The rim of a toy robot's face: it joins a clear visor to the rear head shell. Datum: floor under the axle; x forward, y left, z up.

- Face surface: x = 26.3 − y²/440 − (z−97)²/190.
- Visor opening, half outline y,z: (0,73.3) (19,73.7) (32.5,74.9) (37.8,78) (40,86) (41.4,101.5) (40,116.5) (37.8,124) (32.5,127.9) (19,130.6) (0,131.8). The visor's flange lies 2.2 behind the face.
- Rear shell: 98 wide, z 65 to 138, edge at x 9, stepping back to x −7 between z 80 and 120.
- Its 2.3 × 12 screws, heads at x 1.2: (±41.9,125.6), (±36.8,72.8).
- Ears: 31.6 discs facing sideways, centred at x −7, z 100. Each has a flange inside the head, 36.6 across and 1.5 thick, from y ±38.5 outward.
- Eye plate: 2 mm screws at (±43.1,115), (±43.1,86), seats at x 14.2.
- Body's neck: its lips reach forward to x 11.5 and take the frame's lower edge between them, from z 65.0 to 66.7; two lie under the edge at y ±5, and one over it at y 0.
- Pull on the rim: 90 N. Yearly need: 100,000.

Everything fastens from behind, so the face shows no screws. The frame is an ABS ring with a 1.6 mm wall, drawn forward. Its rim turns in round the opening and is 2.2 mm deep, which puts its back on the visor's flange.

Four posts take the shell's screws. Each ends in a 3.6 mm spigot, 1.2 mm long, that centres the shell before the screw bites. The screw then has 5.4 mm of thread, 3.6 mm of it at full diameter. A pull at one corner of the rim falls almost wholly on the nearest screw, so each must hold 90 N. With ABS taken to shear at 20 MPa, the thread strips at about π × 2.3 × 3.6 × 20 = 520 N, so it holds. Four smaller posts hold the eye plate, with ties to the side wall because they stand close to it.

At each side a tongue runs back to x −7, where half of the ear's hole is cut, so the ear is enclosed when frame and shell meet. The tongue's edges slope 2 degrees and slide home without scraping. A shallow band, 0.6 mm deep, runs from the opening to each ear.

The model, in build123d:

```python
"""Head frame."""

from functools import cache
from itertools import accumulate
from math import copysign, cos, dist, hypot, pi, radians, sin, tan
from build123d import *

WALL = 1.6
GAP = 0.15
DRAFT = 1
BORE_DRAFT = 0.6
BOSS = 4.8
PILOT = 1.8
SMALL_BOSS = 4.4
SMALL_PILOT = 1.6
SIDES = (1, -1)  # left, right
SPLIT = -7  # x of the ears' centres and the tongues' ends
SEAM, TONGUE_HALF, TONGUE_DRAFT = 9, 20, 2  # for their draft, the frame's tongues stand a little proud of the shell
HEAD_HALF = 49
HEAD_TOP = 138
HEAD_BOTTOM = 65
SCREEN = [(0, -1), (0.45, -0.99), (0.7, -0.965), (0.85, -0.89), (0.935, -0.72), (0.98, -0.36), (1, 0), (0.96, 0.5), (0.885, 0.74), (0.7, 0.875), (0.4, 0.955), (0, 1)]  # half the head's outline, in parts of its size
FACE_X, FACE_Z, FACE_BOW, FACE_SWEEP, RIM_ROUND = 26.3, 97, 95, 220, 3
WINDOW = [(0, 73.3), (19, 73.7), (32.5, 74.9), (37.8, 78), (40, 86), (41.4, 101.5), (40, 116.5), (37.8, 124), (32.5, 127.9), (19, 130.6), (0, 131.8)]
RIM_DEPTH = 2.2
BAND_HALF, BAND_DEPTH = 4.7, 0.6
HEAD_SCREWS = [(s * y, z) for y, z in ((41.9, 125.6), (36.8, 72.8)) for s in SIDES]
HEAD_SCREW_X, SPIGOT, SPIGOT_LENGTH = 1.2, 3.6, 1.2
EAR_Z = 100
EAR_D = 31.6
EAR_BASE = 38.5
EAR_FLANGE = 1.5
PLATE_SCREWS, PLATE_POST_X = [(s * 43.1, z) for z in (115, 86) for s in SIDES], 14.2


def across(x):
    """The plane across the robot at x; a sketch on it is drawn in y and z."""
    return Plane.YZ.offset(x)


def whole(half):
    """A closed outline from its left half."""
    return half + [(-u, v) for u, v in half[::-1] if u]


def chords(points):
    return [0, *accumulate(dist(a, b) for a, b in zip(points, points[1:] + points[:1]))]


def loop(points, knots):
    """A smooth closed curve that starts on the robot's middle plane."""
    tangent = (points[1] - points[-1]) / (2 * knots[1])
    return Wire([Edge.make_spline(points + points[:1], [tangent, tangent], parameters=knots, scale=False)])


def skin(rings, wall, axis, knots):
    """A smooth solid through rings of points, each point moved inward by wall."""
    last, count, wires = len(rings) - 1, len(rings[0]), []
    for i, ring in enumerate(rings):
        moved = []
        for j, p in enumerate(ring):
            along = sum(((rings[k + 1][j] - rings[k][j]).normalized() for k in (i - 1, i) if 0 <= k < last), Vector())
            around = (ring[(j + 1) % count] - p).normalized() + (p - ring[j - 1]).normalized()
            moved.append(p - around.cross(along).normalized() * wall)
        if i in (0, last):
            level = sum(p.dot(axis) for p in moved) / count
            moved = [p + axis * (level - p.dot(axis)) for p in moved]
        wires.append(loop(moved, knots))
    return Solid.make_loft(wires)


def head_ring(x, half, top, bottom, rounding):
    """A section of the head: the screen's outline, rounded off toward an ellipse except over the neck."""
    mid, ring = bottom + 0.51 * (top - bottom), []
    for u, v in whole(SCREEN):
        k = 1 - rounding * (1 - 1 / hypot(u, v)) * (1 if v > 0 else min(abs(u) / 0.85, 1))
        ring.append(Vector(x, u * k * half, mid + v * k * (top - mid if v > 0 else mid - bottom)))
    return ring


def face_x(y, z):
    return FACE_X - y ** 2 / (2 * FACE_SWEEP) - (z - FACE_Z) ** 2 / (2 * FACE_BOW)


@cache
def brow(wall=0):
    """The front of the head: its sides narrow toward the face, turn round the rim and close over the bulge."""
    start, depth, step, rings = SPLIT - 3, 28, 1.8, []
    for along in (k * step for k in range(32)):
        past = along - depth + RIM_ROUND
        turn = min(max(past / RIM_ROUND, 0), pi / 2)
        run = min(along, depth - RIM_ROUND) + RIM_ROUND * sin(turn)
        inset = RIM_ROUND * (1 - cos(turn)) + max(past - RIM_ROUND * pi / 2, 0)
        draft = (start + run - SEAM) * tan(radians(DRAFT))
        ring = head_ring(0, HEAD_HALF - 0.014 * run - 0.0007 * run ** 2 - inset, HEAD_TOP - draft - 0.85 * inset, HEAD_BOTTOM + draft + 0.85 * inset, 0)
        rings.append([p + Vector(start + (face_x(p.Y, p.Z) - start) * run / depth, 0, 0) for p in ring])
    return skin(rings, wall, Vector(1, 0, 0), chords(whole(SCREEN)))


@cache
def behind_face(depth=0):
    """All that lies more than depth behind the bulging face."""
    reach, arch = 60, ((-1, 1), (0, -1), (1, 1))  # a parabola's three control points
    net = [[(FACE_X - depth - reach ** 2 / 2 * (sag_y / FACE_SWEEP + sag_z / FACE_BOW), u * reach, FACE_Z + v * reach) for v, sag_z in arch] for u, sag_y in arch]
    with BuildPart() as bulge:
        extrude(Face.make_bezier_surface(net), 50, (-1, 0, 0))
    return bulge.part


@cache
def seam_block():
    """All that lies in front of the head's stepped seam."""
    step = (SEAM - SPLIT) * tan(radians(TONGUE_DRAFT))
    with BuildPart() as block:
        with BuildSketch(Plane.XZ):
            Polygon((SEAM, 20), (80, 20), (80, 180), (SEAM, 180), (SEAM, EAR_Z + TONGUE_HALF + step), (SPLIT, EAR_Z + TONGUE_HALF), (SPLIT, EAR_Z - TONGUE_HALF), (SEAM, EAR_Z - TONGUE_HALF - step), align=None)
        extrude(amount=90, both=True)
    return block.part


def window(grow=0):
    """The visor's outline, grown all round, as a solid that runs through the face."""
    points = whole(WINDOW)
    normals = [Vector(0, b[1] - a[1], a[0] - b[0]).normalized() for a, b in zip(points[-1:] + points, points[1:] + points[:1])]
    return Solid.make_loft([loop([Vector(x, *p) + n * grow for p, n in zip(points, normals)], chords(points)) for x in (5, 30)], ruled=True)


def cone(d, start, end, draft=BORE_DRAFT):
    """A round post or core pin, d across at start, that narrows toward end."""
    way = Vector(end) - Vector(start)
    plane = Plane(start, z_dir=way)
    return Solid.make_cone(d / 2, d / 2 - way.length * tan(radians(draft)), way.length, plane) if draft else Solid.make_cylinder(d / 2, way.length, plane)


def cones(d, spots, x0, x1, draft=BORE_DRAFT):
    """Posts or core pins along x, at spots (y, z)."""
    return [cone(d, (x0, *spot), (x1, *spot), draft) for spot in spots]


def wedge(outline, x0, x1, draft=DRAFT):
    """A sketch in y and z that stands at x0 and narrows toward x1."""
    return [Solid.extrude_taper(across(x0) * face, (x1 - x0, 0, 0), draft) if draft else Solid.extrude(across(x0) * face, (x1 - x0, 0, 0)) for face in outline.faces()]


def oblong(y, z, width, height, radius=0):
    with BuildSketch() as sketch:
        with Locations((y, z)):
            RectangleRounded(width, height, radius) if radius else Rectangle(width, height)
    return sketch.sketch


def ear_holes():
    return [cone(EAR_D + 2 * GAP, (SPLIT, s * (EAR_BASE + EAR_FLANGE), EAR_Z), (SPLIT, s * 55, EAR_Z), 0) for s in SIDES]


def frame_posts(grow=0):
    """The screw posts in the frame's rim; grown, they notch the visor."""
    ties = [tie for y, z in PLATE_SCREWS for tie in wedge(oblong(y + copysign(3, y), z, 6, 2.4 + 2 * grow), PLATE_POST_X, 24, -BORE_DRAFT)]
    return cones(BOSS + 2 * grow, HEAD_SCREWS, SEAM - 1, 24, -BORE_DRAFT) + cones(SMALL_BOSS + 2 * grow, PLATE_SCREWS, PLATE_POST_X, 24, -BORE_DRAFT) + ties


with BuildPart() as room:
    add(brow(WALL))
    add(behind_face(RIM_DEPTH), mode=Mode.INTERSECT)
    add(frame_posts(), mode=Mode.SUBTRACT)
with BuildPart() as frame:
    add(brow())
    with BuildPart(mode=Mode.SUBTRACT):  # the sunk band from the window round to each ear
        for s in SIDES:
            add(wedge(oblong(s * 46, EAR_Z, 14, 2 * BAND_HALF - 0.6), 0, 30, -DRAFT))
        add(brow(BAND_DEPTH), mode=Mode.SUBTRACT)
    add(room.part, mode=Mode.SUBTRACT)
    add(seam_block(), mode=Mode.INTERSECT)
    add([window(), *ear_holes()], mode=Mode.SUBTRACT)
    add(cones(SPIGOT, HEAD_SCREWS, SEAM, SEAM - SPIGOT_LENGTH, 3))
    add(cones(PILOT, HEAD_SCREWS, SEAM - SPIGOT_LENGTH, HEAD_SCREW_X + 13) + cones(SMALL_PILOT, PLATE_SCREWS, PLATE_POST_X, PLATE_POST_X + 5.1), mode=Mode.SUBTRACT)

result = frame.part
```
